Each brush of a small DC motor needs a terminal that closes its holder and brings in the current.

Take the brush's centre on the holder's end face as origin, y up. The opening there is 6.7 x 9.7 mm, the longer side upright. The brush's metal end plate sits in it, flush with the face, and its spring pushes out with 2 N. A 2.9 mm tapping screw enters at x = 8.2, y = -3.5. The plastic face reaches from y = -7.7 to 6.2 and from x = -5 to 5, and to x = 11.6 round the screw. Below it there is open space.

A 0.75 mm² lead and a capacitor's 0.6 mm leg are soldered on below the plastic. The current is 3.2 A, and 7.5 A at the start. The air is dry and warm. There are two in a motor, so 100,000 a year.

Everything this terminal touches lies in one plane, so it can stay a flat plate with no bends. At 100,000 a year a compound die pierces and blanks it in one stroke. Brass C260 solders well and carries the current.

The plate runs from x = -4.5 to 11.6 and from y = -7.1 to 5.5. That covers the opening with at least 0.6 mm to spare, so the brush's end plate presses flat on it. One 3.1 mm hole takes the screw.

A tail 4.8 mm wide goes down to y = -16, clear of the plastic, so soldering heat stays away from the holder. Its 1.8 mm eye takes the lead's bare end, and the capacitor's leg is soldered to the tail above it. The sheet is 0.76 mm thick. At the eye, 3.0 mm of width remains, or 2.3 mm², so 3.2 A is only 1.4 A/mm². The corners are rounded, 0.5 mm where the tail joins.

The part in CadQuery (millimetres):

```python
"""Brush terminal."""

import cadquery as cq

CAP_Z = 23.3
BRUSH_Z = 31
BRUSH_A = 5
BRUSH_B = 8
TERMINAL_T, TERMINAL_SCREW, TERMINAL_TAIL, TERMINAL_TAIL_W = 0.76, (8.2, -3.5), 16, 4.8


def terminal_outline():
    """Corners (x, y, radius) of the plate that closes a brush holder, with its tail."""
    left, right, top, low, tail = -BRUSH_A / 2 - 2, TERMINAL_SCREW[0] + 3.4, BRUSH_B / 2 + 1.5, CAP_Z - BRUSH_Z + 0.6, TERMINAL_TAIL_W / 2
    return [(left, top, 1), (left, low, 1), (-tail, low, 0.5), (-tail, -TERMINAL_TAIL, 1), (tail, -TERMINAL_TAIL, 1), (tail, low, 0.5), (right, low, 2), (right, 0.5, 2), (-left, top, 2)]


TERMINAL_HOLES = [(3.1, TERMINAL_SCREW), (1.8, (0, TERMINAL_TAIL_W / 2 - TERMINAL_TAIL))]


def make_brush_terminal():
    terminal = cq.Workplane("XY").polyline([(x, y) for x, y, _ in terminal_outline()]).close().extrude(TERMINAL_T)
    for x, y, r in terminal_outline():
        corner = cq.selectors.NearestToPointSelector((x, y, TERMINAL_T / 2))
        terminal = terminal.edges("|Z").edges(corner).fillet(r)
    for d, at in TERMINAL_HOLES:
        terminal = terminal.cut(cq.Workplane("XY").moveTo(*at).circle(d / 2).extrude(TERMINAL_T))
    return terminal


result = make_brush_terminal()
```
